- Joins the fixed rear axle of a ride-on floor scrubber to its chassis; one on each side, 1,200 a year.
- Datum: the axle's centre. The axle is a 30 mm bar and must not turn.
- Chassis plate: underside 241 mm above the axle.
- A cross member 40 mm deep hangs under that plate, its lower edges rounded to 6 mm. Its rear face is 130 mm ahead of the axle.
- A cross web, 4 mm thick, meets the mount's inner face 20 mm behind the axle, from 35 mm above it up to the plate.
- A centring spring hooks in 128 mm behind the axle and 69 mm above it.
- Across the machine, the web ends 211 mm from the centre and the wheel begins at 232 mm. The mount lies between them.
- Load: 1.25 kN upward from the wheel, three times that in shocks.
- Wet floors, detergent; hands reach the edges in service.

Everything this piece joins lies along one upright plane, so a flat plate does the job. It is laser-cut from 5 mm S235, tumbled to break its edges, and welded into the chassis, which is then powder-coated against water and detergent.

The top edge is 280 mm long, which gives a long weld to the chassis plate. The front edge is 40 mm high. It meets the cross member's flat face over 34 mm; in the lowest 6 mm the member's rounded edge curves away from it. From there the outline runs down round the axle, and 17 mm of metal remains under the bore.

The bore is 30.2 mm, so the bar slides through both mounts before it is welded. The wheel load presses on it with 1,250 / (30 × 5) = 8 MPa, or 25 in a shock.

An 8 mm hole takes the spring's hook. Behind the web there is a window with rounded corners, and ahead of it a 52 mm hole. At 5 mm the plate leaves 16 mm to the wheel.

The model, in CadQuery:

```python
"""Axle mount.

y runs rearward and z up from the floor; the axle's centre is at y = 860, z = 115. The plate's faces are x = 0 and x = 5.
"""

import cadquery as cq

ROOF_Z = 360
AXLE_Y = 860
REAR_R = 115
WELD_GAP = 0.2
PLATE_T = 4
BELLY_Z = ROOF_Z - PLATE_T
CROSS_Y = (195, 705)
CROSS_W = 50
CROSS_Z = 316
MOUNT_T = 5
MOUNT_Y = (CROSS_Y[1] + CROSS_W / 2, 1010)
WEB_Y = 880
AXLE_D = 30
SPRING_Y = 988
SPRING_Z = 184


def outline(*corners):
    """A plate through corners (y, z) or (y, z, radius)."""
    plate = cq.Workplane("YZ").polyline([c[:2] for c in corners]).close().extrude(MOUNT_T)
    for c in corners:
        if len(c) > 2:
            corner = cq.selectors.NearestToPointSelector((MOUNT_T / 2, c[0], c[1]))
            plate = plate.edges("|X").edges(corner).fillet(c[2])
    return plate


mount = outline(
    (MOUNT_Y[0], BELLY_Z),
    (MOUNT_Y[0], CROSS_Z),
    (AXLE_Y - 36, REAR_R - 32, 30),
    (AXLE_Y + 44, REAR_R - 32, 30),
    (MOUNT_Y[1] - 8, SPRING_Z - 14, 16),
    (MOUNT_Y[1], BELLY_Z),
)
window = outline(
    (WEB_Y + 26, 165, 12),
    (MOUNT_Y[1] - 36, 228, 16),
    (MOUNT_Y[1] - 34, 320, 16),
    (WEB_Y + 26, 320, 16),
)
holes = (
    cq.Workplane("YZ")
    .moveTo(AXLE_Y, REAR_R).circle((AXLE_D + WELD_GAP) / 2)
    .moveTo(AXLE_Y - 26, 285).circle(52 / 2)
    .moveTo(SPRING_Y, SPRING_Z).circle(8 / 2)
    .extrude(MOUNT_T)
)

result = mount.cut(window).cut(holes)
```
